Each of the two gas springs that hold up a machine's lid pushes with 200 N on a shoulder screw at the cabinet. The screw has an 8 mm shoulder, 20 mm long, and an M6 thread 8 mm long. It needs an anchor on a 6 mm steel plate that has a 6.6 mm hole on the screw's axis. Measured from the plate's face, the shoulder must end at 8 mm and the middle of the spring's eye lies at 18 mm. The anchor stays on the cabinet for good and is coated with it. We need 600 a year.

The screw needs 8 mm of thread and its shoulder must stop 8 mm off the plate, so one short threaded collar does both jobs. It is turned from S235 bar, which welds readily to the plate, and tapped M6 right through. The thread is masked during coating.

The outside is 16 mm, twice the shoulder's diameter. That backs the whole shoulder and keeps the weld well away from the thread.

The spring pushes 18 mm from the plate: 200 × 18 = 3,600 N·mm. The collar's section modulus is 394 mm³, so the stress at its root is 9 MPa. A 0.5 mm chamfer breaks the outer edge at the free end; the welded end stays square.

The part in CadQuery (millimetres):

```python
"""Strut boss."""

import cadquery as cq

HEAVY = 6
OPENING = 230
STRUT_X = 254
STRUT_EYE = 20

STRUT_BOSS, STRUT_BOSS_D = STRUT_X - STRUT_EYE / 2 - OPENING - HEAVY, 16

result = (
    cq.Workplane("XY")
    .circle(STRUT_BOSS_D / 2)
    .circle(6 / 2)  # M6
    .extrude(STRUT_BOSS)
    .faces(">Z")
    .edges(cq.selectors.RadiusNthSelector(-1))
    .chamfer(0.5)
)
```
